- Job: keep fingers and dust off a brittle solar cell on the back of a toy crab, and let as much light through as possible.
- Datum: centre of the seat, in plan; x to tail, y right, mm. The seat falls 8.5° toward the tail and lies 22.4 above the table at the datum; the toy may be 30 high.
- The seat's outer edge has radii, every 22.5° from nose to tail, of 13.7/14.0/14.3/14.1/14.4/15.3/15.8/15.2/14.7. Its inner edge, round the cell's well, has 11.3/11.9/12.3/11.6/11.6/12.3/13.0/12.5/12.0.
- Holes in the seat: 1.5 diameter, 1.65 deep, upright, at (−12.3, 0), (13.3, 0) and (2.4, ±13.4).
- The cell's face, 14 in x and 18.4 in y, is centred at (0.5, 0) and lies 0.8 below the seat.
- Falls from a table: 0.1 J, possibly straight onto this part. Sun, up to 50 °C.
- 100,000 a year.

It may land on a hard floor, so I choose clear polycarbonate over acrylic, which cracks more easily. Plain polycarbonate yellows in the sun, so the grade must be stabilised against ultraviolet. It is moulded in a polished cavity, because any haze costs the cell current.

A low crown rises 2.2 mm above a 1.1 mm flange, with a wall of 1.1 mm. At the middle its underside is 3.0 mm above the cell, so a pressing finger doesn't reach it. Except at its nose, the flange stays 0.3 mm inside the seat's edge.

Four upright pegs, 1.3 mm across and 1.5 mm long, leave 0.1 mm a side in their holes for glue. Their ends are tapered to find the holes.

Marks from moulding belong outside the view of the cell. The melt enters at a straight lip, 6.5 mm wide, at the flange's nose. The ejectors push on four small pads on the flange, raised by 0.2 mm.

The part in FreeCAD (millimetres):

```python
"""Dome."""

import math
import FreeCAD as App
import Part
from FreeCAD import Vector

RIM = (13.4, 13.7, 14.0, 13.8, 14.1, 15.0, 15.5, 14.9, 14.4)
SEAT_Z = 22.4  # the dome's seat over the middle of the body
SEAT_TILT = 8.5  # it falls toward the tail
FLANGE_T, FLANGE_W = 1.1, 1.3
DOME_RISE, DOME_WALL = 2.2, 1.1
PEG_D, PEG_L, PEG_CAP_D, PEG_CAP_H = 1.3, 1.5, 1.9, 0.3
PEGS = ((-12.3, 0), (13.3, 0), (2.4, 13.4), (2.4, -13.4))
PAD_L, PAD_W, PAD_H = 4, 0.8, 0.2
PADS = ((-7.2, 11.1, 26), (11.7, 9.0, -58))  # x, y and heading of the pads on the flange
LIP_X, LIP_L, LIP_W, LIP_T = -13.7, 1, 6.5, 0.8  # the straight lip at the flange's nose, where the melt enters
SLOPE = math.tan(math.radians(SEAT_TILT))


def ring(radii, z, slope=0.0, grow=0.0, share=1.0):
    """A section of the dome: the outline grown by grow and scaled by share, at height z, falling toward the tail by slope."""
    points = []
    for k, r in enumerate((*radii[::-1], *radii[1:-1])):
        x, y = ((r + grow) * share * f(k * math.pi / 8) for f in (math.cos, math.sin))
        points.append(Vector(x, y, z - slope * x))
    curve = Part.BSplineCurve()
    curve.interpolate(Points=points, PeriodicFlag=True, Parameters=[float(k) for k in range(len(points) + 1)])
    return Part.Wire([curve.toShape()])


def seat_z(x):
    return SEAT_Z - SLOPE * x


def cap(wall=0.0):
    """The crown of the dome; with wall, the hollow under it."""
    base = SEAT_Z - 0.2 + (0 if wall else FLANGE_T)
    top = SEAT_Z + FLANGE_T + DOME_RISE - wall
    sections = [ring(RIM, top - (top - base) * s ** 3, SLOPE, -FLANGE_W + 0.2 - 0.6 * wall, s) for s in (k / 12 for k in range(12, 0, -1))]
    return Part.makeLoft([*sections, Part.Vertex(0, 0, top)], True, False, False, 8)


tilt = App.Rotation(Vector(0, 1, 0), SEAT_TILT)

dome = Part.makeLoft([ring(RIM, SEAT_Z, SLOPE), ring(RIM, SEAT_Z + FLANGE_T, SLOPE, -0.1)], True)
dome = dome.fuse(cap())

lip = Part.makeBox(LIP_L, LIP_W, LIP_T, Vector(LIP_X, -LIP_W / 2, 0))
lip.Placement = App.Placement(Vector(0, 0, SEAT_Z), tilt) * lip.Placement
details = [lip]
for x, y, heading in PADS:
    for side in (1, -1):
        pad = Part.makeBox(PAD_L, PAD_W, 2 * PAD_H, Vector(-PAD_L / 2, -PAD_W / 2, -PAD_H))
        turn = tilt * App.Rotation(Vector(0, 0, 1), side * heading)
        pad.Placement = App.Placement(Vector(x, side * y, seat_z(x) + FLANGE_T), turn) * pad.Placement
        details.append(pad)
for x, y in PEGS:
    z = seat_z(x) + FLANGE_T + PEG_CAP_H - 0.5
    details.append(Part.makeCone(PEG_CAP_D / 2, PEG_CAP_D / 2 - 0.2, 1.4, Vector(x, y, z - 0.7)))
dome = dome.fuse(details).removeSplitter()

dome = dome.cut(cap(DOME_WALL))

pegs = []
for x, y in PEGS:
    z = seat_z(x) - PEG_L
    pegs.append(Part.makeCone(PEG_D / 2 - 0.2, PEG_D / 2, 0.3, Vector(x, y, z)))
    pegs.append(Part.makeCylinder(PEG_D / 2, PEG_L + 0.6, Vector(x, y, z + 0.3)))
dome = dome.fuse(pegs).removeSplitter()

result = dome
Part.show(result)
```
